A powered prosthetic knee needs a soft outer skin that keeps fingers, dust and splashes out of the joint while it bends from 0 to 120 degrees; 300 are made a year. Below the knee axis it fits a rounded shank up to 100 mm deep and 85 wide, which narrows to an 83 × 65 oval sole 210 mm down, where a 36.5 mm coupling dome comes out; above, it ends on a round land of 32 mm diameter, 34 mm from the axis on the thigh side, in a groove 1.7 mm high under a second such dome. Behind the axis a crank reaches out to 48 mm and swings from 43 degrees above the horizontal to 77 below; on the left, 50 mm down and 16 ahead, sits a push button, and a buzzer 74.5 down and 10.5 behind must be heard.

The skin has to fold thousands of times a day and still stretch over the shank, so it is silicone, 1.6 mm thick, pressed round a core. Four pleats bridge the joint. They are deepest at the rear, where the skin must unfold over the crank of a straight knee. I mould it bent by 80 degrees, so that neither end of the travel takes all the strain.

At the top a flat lip with a 31 mm hole grips the 32 mm land inside the groove. Under the bellows an inner bead presses 0.3 mm into the shank; elsewhere there is 0.3 mm of play, except in front just below the axis: there the skin runs flatter than the shank and presses in by up to 0.8 mm, and by 1.2 mm at the lower edge of a 1 mm thick badge glued on there, which the silicone takes by stretching. The sole's 37.4 mm hole is loose round the dome and lets water out.

A large opening at the rear lets the core out and the shank in. The button has a 15 mm hole, and a groove inside, 10 mm wide and 0.8 deep, leads the buzzer's sound there. Four ribs run across the kneecap.

CAD program (build123d, mm):

```python
"""Cover."""

import functools
import math
from build123d import *

BEND = 80
UPPER_ROOT, LOWER_ROOT = 39, 215
CALF = [
    (-192, -41.5, 41.5, 32.5, 0, 2.1, 2.1),
    (-160, -46.5, 41.5, 36.5, -6, 2.6, 2.3),
    (-112, -56, 41.5, 41.5, -14, 3.3, 2.5),
    (-85, -58.5, 40.5, 42.5, -16, 3.5, 2.6),
    (-68, -59, 38.5, 42.5, -16, 3.5, 2.7),
    (-56, -58.5, 30, 42.5, -16, 3.5, 3.6),
    (-43, -57.5, 20, 42, -16, 3.5, 5),
    (-26, -55.5, 16.5, 41.5, -16, 3.5, 5.5),
    (3, -48.5, 19.5, 39.5, -16, 3.5, 5),
    (18, -43, 13, 37, -17, 3.5, 4),
    (28, -36, 0, 32.5, -18, 3.5, 3.5),
    (32, -30, -9, 28, -19.5, 3.5, 3.5),
    (34, -24, -16, 23, -20, 3.5, 3.5),
]
CALF_Z = CALF[0][0]
ROUND = 40  # points round a section
JOINT_Y = -30
BUTTON_AT = (-16, -50)
BUZZER_AT = (10.5, -74.5)
HEAD_TOP = 34
DOME_H = UPPER_ROOT - HEAD_TOP
DOME_LAND_D, DOME_RELIEF = 32, 0.3  # the land's diameter, and how far the groove reaches above HEAD_TOP
SOLE_Z = DOME_H - LOWER_ROOT
SOLE_EDGE = 5
SLEEVE = [row for row in CALF if not -60 < row[0] < 0]  # it bridges the hollow of the knee
COVER_PLAY, COVER_WALL, COVER_HOLE, COVER_BUTTON_D = 0.3, 1.6, 37.4, 15
COVER_LIP, COVER_LIP_D, COVER_BEAD, SLEEVE_RINGS, BEAD_RING = DOME_LAND_D - 1, 39.5, 0.3, 28, 26  # a flat lip lies in the groove under the upper dome, and a bead grips the calf under the bellows; the sole's hole is loose, to drain
DUCT_W, DUCT_DEPTH = 10, 0.8  # inside, a groove leads the buzzer's sound to the button's hole
SOLE_RING_D, SOLE_RING_H, SOLE_RIB = 45, 1.5, (1.6, 25, (34, 26.5))
ROOT = [(-1, 23), (-0.6, 17), (0, -8), (0.5, -44), (1, -70)]  # z of the bellows' root, from the front to the rear
PLEATS = [  # crests and valleys in turn: x and z in front, at the side and behind; half width; fullness. The rear ones are deep enough to unfold over the crank of the straight knee
    ((-55.5, 38), (-8, -1), (58, -68), 45, 3),
    ((-36, 38), (-6.5, 1), (36.5, -49.5), 42.2, 3.8),
    ((-33, 51.5), (-4.5, 3), (57, -51.5), 44.5, 3),
    ((-17, 43.5), (-2.5, 4), (39, -38.5), 42.2, 3.6),
    ((-8, 54.5), (-0.5, 5), (54, -39.5), 44, 3),
    ((6, 42.5), (1.5, 5.5), (43.5, -32), 42, 3.4),
    ((21, 48.5), (3.5, 6), (52.5, -29.5), 43.5, 3),
]
CROWN = [((-32, 30.5), (-2, 22), (33.5, 38.5), 34.5, 2.8), ((-23, 35.2), (0, 34), (27, 39), 23.5, 2.5)]  # as PLEATS, on the knee head
KNEECAP = [(-39, -54.5, -54, 10), (-35, -59, -53, 20), (-24, -58, -50, 28), (-12, -55.5, -45, 32.5), (0, -53, -39, 36.5), (9, -51.5, -34, 38), (16, -50, -35, 33.5), (20.5, -43, -37, 20)]  # z, front x, x and half width at its sides
SHIELD, SHIELD_T, SHIELD_R = [(-70, -42), (-50.5, -37), (-42, -14), (-27, 5), (-43, 19), (-70, 19)], 1.3, 3  # side view of the field that the ribs stand on
KNEECAP_RIBS = [(-27, -63.5, 24, 5, 9), (-13, -63, 28.5, 3.2, 3.2), (-1.5, -62.5, 32, 3.2, 3.2), (11, -60.5, 34.5, 4.5, 4)]  # z, front x, half width, height above and below
FRONT_WINDOW = [(-66, -95), (-40, -133), (-48, -186)]
REAR_OPENING = [(48, -88), (22, -147), (45, -202)]
FAR = 60


def across(sketch, y0, y1):
    """A side-view sketch, drawn out from y0 to y1."""
    with BuildPart() as prism:
        extrude(Plane.XZ.offset(-y0) * sketch, amount=abs(y1 - y0), dir=(0, math.copysign(1, y1 - y0), 0))
    return prism.part


def discs(centres, d):
    with BuildSketch() as sketch:
        with Locations(*[at[:2] for at in centres]):
            Circle(d / 2)
    return sketch.sketch


def row_at(rows, z):
    """The sizes at z, on smooth curves through the rows that never overshoot them."""
    z = min(max(z, rows[0][0]), rows[-1][0])
    k = max(i for i in range(len(rows) - 1) if rows[i][0] <= z)
    h = rows[k + 1][0] - rows[k][0]
    t = (z - rows[k][0]) / h

    def slope(i, c):
        p, q = ((rows[j + 1][c] - rows[j][c]) / (rows[j + 1][0] - rows[j][0]) for j in (max(i - 1, 0), min(i, len(rows) - 2)))
        return 2 * p * q / (p + q) if p * q > 0 else 0

    return [(1 - t) ** 2 * ((1 + 2 * t) * rows[k][c] + t * h * slope(k, c)) + t * t * ((3 - 2 * t) * rows[k + 1][c] + (t - 1) * h * slope(k + 1, c)) for c in range(1, len(rows[0]))]


def section_at(rows, z, grow=0):
    """The row at z of the body grown by so much all round."""
    here, low, high = (row_at(rows, z + step) for step in (0, -2, 2))
    out = [grow * min(math.hypot(1, (b - a) / 4), 2) for a, b in zip(low[:3], high[:3])]
    return [here[0] - out[0], here[1] + out[1], here[2] + out[2], *here[3:]]


def turns(start=0):
    return [math.radians(start + 360 * k / ROUND) for k in range(ROUND)]


def unit(turn, fullness):
    """A point of a rounded square; fullness 2 is a circle."""
    u, v = math.cos(turn), math.sin(turn)
    size = (abs(u) ** fullness + abs(v) ** fullness) ** (1 / fullness)
    return u / size, v / size


def girth(section, z, turn):
    front, rear, half, widest, full_front, full_rear = section
    u, v = unit(turn, full_rear if math.cos(turn) > 0 else full_front)
    return Vector(widest + u * (rear - widest if u > 0 else widest - front), half * v, z)


def hoop(points):
    """Two splines that close smoothly through a ring of points."""
    arcs = []
    for start in (0, ROUND // 2):
        ends = [(8 * (points[(k + 1) % ROUND] - points[k - 1]) - points[(k + 2) % ROUND] + points[k - 2]) / 12 for k in (start, start + ROUND // 2)]
        arcs.append(Edge.make_spline([points[(start + k) % ROUND] for k in range(ROUND // 2 + 1)], ends, parameters=list(range(ROUND // 2 + 1)), scale=False))
    return arcs


def lofted(rows, levels, grow=0, seam=9):
    return Solid.make_loft([Wire(hoop([girth(section_at(rows, z, grow), z, t) for t in turns(seam)])) for z in levels])


def steps(first, last, count):
    return [first + (last - first) * k / count for k in range(count + 1)]


def rib(a, b, width):
    with BuildSketch() as sketch:
        SlotCenterPoint((Vector(a) + Vector(b)) / 2, a, width)
    return sketch.sketch


def pleat(front, side, rear, half, fullness):
    """A ring of points that runs, seen from the side, from the front through the side to the rear."""
    points = []
    for t in turns():
        u, v = unit(t, fullness)
        bow = (math.hypot(u, 0.3) - 0.3) / (math.hypot(1, 0.3) - 0.3)
        x, z = (s + u * (r - f) / 2 + bow * ((r + f) / 2 - s) for f, s, r in zip(front, side, rear))
        points.append(Vector(x, half * v, z))
    return points


def circle(d, z):
    return [Vector(d / 2 * math.cos(t), d / 2 * math.sin(t), z) for t in turns()]


def bent(ring):
    return [p.rotate(Axis.Y, BEND) for p in ring]


def between(a, b, share):
    return [p + (q - p) * share for p, q in zip(a, b)]


def inward(before, ring, after):
    """The ring one wall further in, at the fold between its neighbours."""
    points = []
    for k, (p, turn) in enumerate(zip(ring, turns())):
        along = ring[(k + 1) % ROUND] - ring[k - 1]
        a, b = (step.cross(along).normalized() for step in (p - before[k], after[k] - p))
        points.append(p + (a + b) * (COVER_WALL / max(1 + a.dot(b), 0.5 - 0.28 * max(math.cos(turn), 0) ** 2)))  # the rear folds are the sharpest
    return points


def sleeve_rings(grow, bead=0):
    """Rings round the calf that tilt up from its foot to the root of the bellows; one of them may lie further in."""
    tops = [row_at(ROOT, unit(t, 3)[0])[0] + COVER_PLAY + COVER_WALL - grow for t in turns()]
    return [[girth(section_at(SLEEVE, z, grow - bead * (k == BEAD_RING)), z, t) for t, z in zip(turns(), (CALF_Z + (top - CALF_Z) * k / SLEEVE_RINGS for top in tops))] for k in range(SLEEVE_RINGS + 1)]


@functools.cache
def cover_skin(inside):
    """The cover's outer or inner face as strips of rings, from the hole in the sole to the hole in the crown."""
    outer = COVER_PLAY + COVER_WALL
    grow = COVER_PLAY if inside else outer
    sleeve, r, z = sleeve_rings(grow, inside * (COVER_PLAY + COVER_BEAD)), SOLE_EDGE + grow, SOLE_Z - grow
    edge = [[girth(section_at(SLEEVE, SOLE_Z, r * math.sin(a) - SOLE_EDGE), z + r - r * math.cos(a), t) for t in turns()] for a in steps(0, math.pi / 2, 4)]
    sole = [circle(COVER_HOLE, z)] if inside else [circle(COVER_HOLE, z - SOLE_RING_H), circle(SOLE_RING_D, z - SOLE_RING_H), circle(SOLE_RING_D + 2 * SOLE_RING_H, z)]
    smooth = BEAD_RING if inside else len(sleeve)  # the bead's flanks are straight
    strips = [*map(list, zip(sole, [*sole[1:], edge[0]])), edge, [edge[-1], sleeve[0]], sleeve[:smooth], *map(list, zip(sleeve[smooth - 1 :], sleeve[smooth:]))]
    folds = [sleeve_rings(outer)[-1], *(pleat(*row) for row in PLEATS), *(bent(pleat(*row)) for row in CROWN), *(bent(circle(d, HEAD_TOP + DOME_RELIEF)) for d in (COVER_LIP_D, COVER_LIP))]
    if inside:
        folds = [sleeve[-1], *(inward(*folds[k - 1 : k + 2]) for k in range(1, len(folds) - 1)), bent(circle(COVER_LIP, HEAD_TOP + DOME_RELIEF - COVER_WALL))]
    last = folds[0]
    for k in range(1, len(folds) - 1):  # a flank up to each fold, and a round over it
        a, b = (between(folds[k], folds[k + way], 0.4 if 0 < k - len(PLEATS) <= len(CROWN) else 0.12) for way in (-1, 1))
        strips += [[last, a], [a, between(folds[k], between(a, b, 0.5), 0.5), b]]
        last = b
    return strips + [[last, folds[-1]]]


def skinned(strips):
    return [Shell.make_loft([Wire([arc]) for arc in arcs], ruled=len(arcs) == 2).face() for rings in strips for arcs in zip(*map(hoop, rings))]


@functools.cache
def cover_pads():
    """The ribbed kneecap and the four ribs under the sole."""
    rows = [(z, front, side + 6, half, side, 2.6, 2) for z, front, side, half in KNEECAP]
    with BuildPart() as pads:
        add(lofted(SLEEVE, steps(-46, 23, 27), COVER_PLAY + COVER_WALL + SHIELD_T, 90))
        with BuildSketch(Plane.XZ):
            with BuildLine():
                FilletPolyline(*SHIELD, radius=SHIELD_R, close=True)
            make_face()
        extrude(amount=FAR, both=True, mode=Mode.INTERSECT)
        for z, front, half, above, below in KNEECAP_RIBS:
            base, _, _, side, _, _ = row_at(rows, z)
            rib = [(z + (above if a > 0 else below) * math.sin(a) * 1.2, front + (base + 2 - front) * (1 - math.cos(a) ** 1.5), side + 4, half - 5 * (1 - math.cos(a)), side, 2.6, 2) for a in steps(-1.4, 1.4, 6)]
            add(Solid.make_loft([Wire(hoop([girth(row[1:], row[0], t) for t in turns()])) for row in rib]))
        add(lofted(SLEEVE, steps(-52, 29, 27), COVER_PLAY + COVER_WALL / 2, 90), mode=Mode.SUBTRACT)
        r, start, ends = SOLE_RIB
        for k in range(4):
            with BuildSketch(Plane.XY.offset(SOLE_Z - COVER_PLAY - COVER_WALL / 2).rotated((0, 0, 90 * k))):
                with Locations(((start + ends[k % 2]) / 2, 0)):
                    SlotOverall(ends[k % 2] - start + 3 * r, 2 * r)
            extrude(amount=-COVER_WALL / 2 - SOLE_RING_H + 0.3)
    return pads.part


def cover_openings():
    with BuildPart() as openings:
        with BuildSketch(Plane.XZ):
            for arc in (FRONT_WINDOW, REAR_OPENING):
                with BuildLine():
                    ThreePointArc(*arc)
                    Polyline(arc[2], (1.2 * arc[0][0], arc[2][1]), (1.2 * arc[0][0], arc[0][1]), arc[0])
                make_face()
        extrude(amount=FAR, both=True)
        add(across(discs([BUTTON_AT], COVER_BUTTON_D), JOINT_Y, -FAR))
    return openings.part


def sound_duct():
    with BuildPart() as duct:
        add(lofted(SLEEVE, steps(-92, -36, 14), COVER_PLAY + DUCT_DEPTH))
        add(across(rib(BUZZER_AT, BUTTON_AT, DUCT_W), JOINT_Y, -FAR), mode=Mode.INTERSECT)
    return duct.part


outer, inner = cover_skin(False), cover_skin(True)
rims = [[outer[0][0], inner[0][0]], [outer[-1][-1], inner[-1][-1]]]
with BuildPart() as cover:
    add(Solid(Shell(skinned(outer + inner + rims))))
    add(cover_pads())
    add(cover_openings(), mode=Mode.SUBTRACT)
    add(sound_duct(), mode=Mode.SUBTRACT)

result = cover.part
```
